- Role: the upper of two horizontal members of a small bracket that carries a lifting boom and swings about an upright pin.
- Pin: welded into this member and turns with it, in bearings below. 30 mm in diameter where it passes through, 40 mm long there. Its axis is the datum.
- Outer end: butts on an upright steel tube, 50 mm wide, whose near face is 268 mm from the pin's axis.
- Diagonal: a 50 mm wide tube stands on top, its centreline meeting the top face 26 mm from the axis and rising outward at 32 degrees.
- Load: a pull of about 8 kN along the bar and 0.9 kN of weight, several hundred times a day.
- Indoors, in cement dust.
- 300 a year.

The pull is small for a tube: 8 kN on the roughly 300 mm² left beside the pin's hole is about 27 MPa. The hole decides the size. It has to lie in flat wall so that the weld round the pin is even. A tube 50 mm wide with 3 mm wall has 38 mm of flat; a 40 mm one has only 28, less than the hole. So I use 50 x 40 x 3 in S355 lying flat, whose 40 mm height suits the pin.

It is sawn square at 290 mm. That runs from the upright to 22 mm behind the pin's axis, which leaves 7 mm of wall behind the hole, and a welded lid closes the end.

The 30 mm hole goes through both walls, so the pin is held at two heights and can't tilt. A 4 mm hole in the underside lets the air out while the tube is welded shut.

The model, in build123d:

```python
"""Bracket bar. x = 0 is its back end, at mid-height; the pin's axis stands at x = 22, and the upright is toward +x."""

from collections import namedtuple
from math import radians, tan
from build123d import *

Tube = namedtuple("Tube", "w h wall")
Ring = namedtuple("Ring", "bore d width")
VENT = 4  # lets the air out of a tube that is welded shut
ELBOW_BEARING = Ring(30, 47, 12)
BAR = Tube(50, 40, 3)
BAR_BACK = 22
UPRIGHT_X = 288
UPRIGHT_BACK = UPRIGHT_X - BAR.h / 2


def box_section(tube):
    """Cold-formed hollow section across X."""
    with BuildSketch(Plane.YZ) as section:
        RectangleRounded(tube.w, tube.h, 2 * tube.wall)
        RectangleRounded(tube.w - 2 * tube.wall, tube.h - 2 * tube.wall, tube.wall, mode=Mode.SUBTRACT)
    return section.sketch


def saw_cut(x, mitre=0, bevel=0):
    """The plane of a cut across X; its normal points toward +X."""
    return Plane((x, 0, 0), z_dir=(1, -tan(radians(mitre)), -tan(radians(bevel))))


def sawn_tube(tube, length, start=0, end=0):
    """Hollow section from x = 0 to length, its ends bevelled."""
    with BuildPart() as part:
        extrude(box_section(tube).moved(Pos(-tube.h, 0, 0)), length + 2 * tube.h)
        split(bisect_by=saw_cut(0, bevel=start), keep=Keep.TOP)
        split(bisect_by=saw_cut(length, bevel=end), keep=Keep.BOTTOM)
    return part.part


with BuildPart() as part:
    add(sawn_tube(BAR, BAR_BACK + UPRIGHT_BACK))
    with Locations((BAR_BACK, 0, 0)):
        Cylinder(ELBOW_BEARING.bore / 2, BAR.h, mode=Mode.SUBTRACT)
    with Locations((UPRIGHT_BACK / 2, 0, -BAR.h / 2)):
        Cylinder(VENT / 2, 4 * BAR.wall, mode=Mode.SUBTRACT)

result = part.part
```
